- Job: one of two lugs that hold the foot of the lift cylinder in the drive frame of a 3 t pallet truck.
- Datum: the foot pin's axis, which runs across the truck; y rearward, z up.
- Pin: 25 mm. The barrel, 68 mm in diameter, stands between the lugs, whose inner faces are 70 mm apart. It rocks forward by up to 1.6°, and hardly at all rearward.
- Below: a cross beam 20 mm thick, centred under the pin, top at z −29.
- Above: the deck's underside at z +33, its rear edge at y +27.
- Ahead: a slewing bearing of 270 mm diameter, centred at y −173, from z +3 upward.
- Load: 47.5 kN downward at the relief valve's setting, shared by both lugs.
- Dry, indoors. 300 a year.

Each lug takes 23.8 kN straight down, so it stands on the cross beam as a post and isn't hung from the deck by its welds. It fills the 62 mm between beam and deck. Over the beam's 20 mm, a 20 mm plate sees 23,800 / 400 = 60 MPa.

The same thickness gives the pin 23,800 / (25 × 19) = 50 MPa, after the 0.5 mm lead-ins. Under the hole 16.5 mm of metal is left, and 14.5 behind it.

S355 plate is cut by laser or plasma, which suits a flat outline. The front edge lies 29 mm ahead of the pin and stays about 13 mm clear of the bearing. The hole is reamed through both lugs once they are welded in, so that weld pull doesn't put the pin out of line.

The part in FreeCAD (millimetres):

```python
"""Cylinder lug, drawn in the truck's coordinates: the pin's axis lies at y 345, z 287.
The pair is reamed through a window in the frame's side plate, before the plates outside it are welded on."""

import FreeCAD as App
import Part
from FreeCAD import Vector

MOUTH = 0.5
FRAME_REAR = 372
DECK_Z = 320
BEAM_Z = (180, 258)
CYLINDER_PIN = 25
CYLINDER = (345, 287)
CYLINDER_LUG_T = 20


def reamed(shape, diameter, centres):
    """Through holes for a pin or a bush, with a lead-in at each mouth."""
    for y, z in centres:
        shape = shape.cut(Part.makeCylinder(diameter / 2, CYLINDER_LUG_T + 2, Vector(-1, y, z), Vector(1, 0, 0)))
    mouths = [e for e in shape.Edges if isinstance(e.Curve, Part.Circle) and abs(2 * e.Curve.Radius - diameter) < 1e-6]
    return shape.makeChamfer(MOUTH, mouths)


corners = [(322, BEAM_Z[1]), (FRAME_REAR, BEAM_Z[1]), (FRAME_REAR, DECK_Z), (316, DECK_Z), (316, 280)]
outline = Part.makePolygon([Vector(0, y, z) for y, z in corners + corners[:1]])
lug = Part.Face(outline).extrude(Vector(CYLINDER_LUG_T, 0, 0))

# the two lower corners, rounded across the plate's thickness
lower = [e for e in lug.Edges
         if abs(e.CenterOfMass.x - CYLINDER_LUG_T / 2) < 1e-6 and abs(e.CenterOfMass.z - BEAM_Z[1]) < 1e-6]
lug = lug.makeFillet(5, lower)
lug = reamed(lug, CYLINDER_PIN, [CYLINDER])

result = lug
Part.show(result)
```
